An air piston pushes with about 130 N net. A brake needs 900 N at right angles to that. Please design the sliding part between two rollers that makes the change.

The rollers turn on needle bearings and are hardened, 8 mm in diameter and 10 mm long. Datum: the point where the fixed upper roller touches the part. In the locked position the lower roller's centre lies 8 mm below it. The lower roller must move at least 0.4 mm over a 4 mm stroke, and the part must be able to travel 5 mm further as the brake wears. It must slide back under a light spring.

The push comes along an axis 2.5 mm below the datum, from an 8 mm rod with an M4 end 6 mm long. When locked, the rod's shoulder is 17 mm behind the datum. The guideway is 10.4 mm wide, 2.6 mm high above the datum, and closed 10.5 mm ahead, where its two upright corners are rounded to a 2.2 mm radius. 60 a year, greased.

A slope of 1:8 gives 0.5 mm over the 4 mm stroke and 130 × 8 = 1,040 N before friction, enough for 900. On rollers this slope doesn't stick, so a light spring can draw it back.

The upper track is flat and only the lower one slopes, so the fixed roller never lifts. The part is 10 mm wide, as long as the rollers. Its tip ends 5.5 mm ahead of the datum: 1.5 mm past the contact when withdrawn, and just at the way's end after the 5 mm of wear travel. To get that far, the tip's two upright edges have a chamfer of 2.5 mm at 45°: square corners meet the way's rounded ones after 3.7 mm, or 2.8 mm if the part runs against one side, and a brake worn beyond that is no longer fully clamped. The chamfers leave the upper roller 8 mm of track width when withdrawn, and all 10 mm after the first millimetre of the stroke.

Contact stress is about 950 MPa (98 N/mm on a 4 mm radius), so it is O1, milled with stock on the tracks, hardened to 58 HRC there and ground.

The M4 thread needs height, so the back steps up by 2 mm. That end stays soft. Only 0.8 mm of metal remains under the thread's inner end, but the lower roller never runs that far back.

CAD program (FreeCAD, mm):

```python
"""Wedge, as it lies when locked. The brief's datum is at x = 0, z = 50; +x points ahead, +z up."""

import FreeCAD as App
import Part
from FreeCAD import Vector

PITCH = {2: 0.4, 2.5: 0.45, 3: 0.5, 4: 0.7, 5: 0.8, 6: 1}
ROD_Z = 47.5
WEDGE_X = (-17, 5.5)
WEDGE_W = 10
WEDGE_HEAD = (-10, 52)
WEDGE_TOP = 50
WEDGE_MID = 46
WEDGE_SLOPE = 1 / 8
WEDGE_CHAMFER = 2.5  # on the tip's upright edges, to clear the way's rounded corners
X = Vector(1, 0, 0)


def drilled(work, spot, into, d, depth):
    return work.cut(Part.makeCylinder(d / 2, depth, spot, into))


def tapped(work, spot, into, size, depth):
    """A blind thread, and the tap drill's hole beyond it."""
    work = drilled(work, spot, into, size, depth)
    return drilled(work, spot, into, size - PITCH[size], depth + 2.5 * PITCH[size])


def both(half):
    return (-half, half)


def raised(points, along):
    """A prism on the closed polygon through points."""
    return Part.Face(Part.makePolygon(points + points[:1])).extrude(along)


def make_wedge():
    (back, tip), (head_x, head_z) = WEDGE_X, WEDGE_HEAD

    # corners (x, z), or (x, z, radius) where one is rounded
    side = [
        (back, WEDGE_MID + back * WEDGE_SLOPE),
        (tip, WEDGE_MID + tip * WEDGE_SLOPE, 0.5),
        (tip, WEDGE_TOP, 0.5),
        (head_x + 1, WEDGE_TOP, 2.2),
        (head_x - 0.5, head_z),
        (back, head_z),
    ]
    wedge = raised([Vector(c[0], WEDGE_W / 2, c[1]) for c in side], Vector(0, -WEDGE_W, 0))
    for x, z, *radius in side:
        if radius:
            middle = Vector(x, 0, z)
            edges = [e for e in wedge.Edges if e.CenterOfMass.distanceToPoint(middle) < 0.01]
            wedge = wedge.makeFillet(radius[0], edges)

    for s in both(1):  # each cutter reaches 1 mm beyond the tip and the side
        corner = [
            Vector(tip - WEDGE_CHAMFER - 1, s * (WEDGE_W / 2 + 1), WEDGE_MID),
            Vector(tip + 1, s * (WEDGE_W / 2 - WEDGE_CHAMFER - 1), WEDGE_MID),
            Vector(tip + 1, s * (WEDGE_W / 2 + 1), WEDGE_MID),
        ]
        wedge = wedge.cut(raised(corner, Vector(0, 0, head_z - WEDGE_MID)))

    return tapped(wedge, Vector(back, 0, ROD_Z), X, 4, 6.5)


result = make_wedge()
Part.show(result)
```
